Behind a gantry's beam, a moving cable chain lays itself down and picks itself up again. This part supports the half of the run that holds the chain's fixed end. Datum: the middle of the part's underside; x runs along the beam toward the next tray, y away from the beam.

- Two support arms, 50 mm wide, at x = ±750, each with M8 threads at y = ±120. They are welded on and may stand a few millimetres out.
- The chain is 110 mm wide and 40 mm high, centred on y = 5. Its end bracket takes M5 screws at x = -814, y = 69 and -59.
- An M5 earth screw at x = 900, y = -110.
- The next tray starts at x = 977; the beam's back face is at y = -205.
- Chain with cables: 4 kg/m. Indoors, dusty.
- 12 a year.

Stiffness between the arms decides the shape. A flat 2.5 mm sheet, 310 mm wide, would sag about 80 mm over the 1,500 mm span under itself and the chain. With both edges folded up to 70 mm the sag is about 0.1 mm, and the same edges keep the 40 mm chain in.

So it is one piece of DC01 sheet, laser-cut, folded twice and powder-coated. It is 1,950 mm long, which carries it past the chain's end bracket and leaves 2 mm before the next tray. The width of 310 mm puts the arm screws outside the chain and keeps 50 mm from the beam.

The four holes for the M8 screws are 14 mm, which gives 3 mm each way to take up the welded arms' error. Holes of 11 mm would give only 1.5 mm, and the arms may stand a few millimetres out. The head of an M8 screw is no wider than a 14 mm hole, so each screw gets a 24 mm washer under its head. The sheet is too thin to tap, so the bracket and earth screws pass through 5.5 mm holes and take nuts.

CAD program (CadQuery, mm):

```python
"""Far tray."""

import cadquery as cq

CLEAR = {4: 4.5, 5: 5.5, 6: 6.6, 8: 9, 10: 11, 12: 13.5, 27: 30}  # ISO 273


class BOND:  # the frame's earth screws, each on a masked spot
    tray_x = 900
    tray_y = -110


class BEAM:
    y = -310


class TRAY:
    length = 1950
    w = 310
    h = 70
    t = 2.5
    r = 3
    joint = 710
    y = 305
    arms = 1500
    screws = 240
    hole = 14  # 3 of play each way round an arm's M8 screw


TRAY_X = {s: TRAY.joint + s * (TRAY.length / 2 + 1) for s in (1, -1)}


class CHAIN_FOOT:
    length = 40
    ear = 9


class X_CHAIN:
    w = 110
    fixed_x = -1100


BOTH = (1, -1)


def grid(dx, dy, x=0, y=0):
    return [(x + i * dx / 2, y + j * dy / 2) for i in BOTH for j in BOTH]


def chain_ears(chain):
    return [s * (chain.w / 2 + CHAIN_FOOT.ear) for s in BOTH]


TRAY_SCREWS = grid(TRAY.arms, TRAY.screws)


def drill(points, d):
    """Pins that cut holes through the tray's floor."""
    return cq.Workplane("XY").pushPoints(points).circle(d / 2).extrude(TRAY.t)


def trough(w, h, r, z=0):
    """A block as long as the tray, with its two long bottom edges rounded."""
    return (
        cq.Workplane("XY", origin=(0, 0, z))
        .box(TRAY.length, w, h, centered=(True, True, False))
        .edges("|X and <Z")
        .fillet(r)
    )


tray = (
    trough(TRAY.w, TRAY.h, TRAY.r + TRAY.t)
    .cut(trough(TRAY.w - 2 * TRAY.t, TRAY.h - TRAY.t, TRAY.r, z=TRAY.t))
    .cut(drill(TRAY_SCREWS, TRAY.hole))  # wide, for the welded arms; each screw takes a 24 mm washer
    .cut(drill([(BOND.tray_x, BOND.tray_y)], CLEAR[5]))
    .cut(drill([(X_CHAIN.fixed_x + CHAIN_FOOT.length / 2 - TRAY_X[-1], y - BEAM.y - TRAY.y) for y in chain_ears(X_CHAIN)], CLEAR[5]))
)

result = tray
```
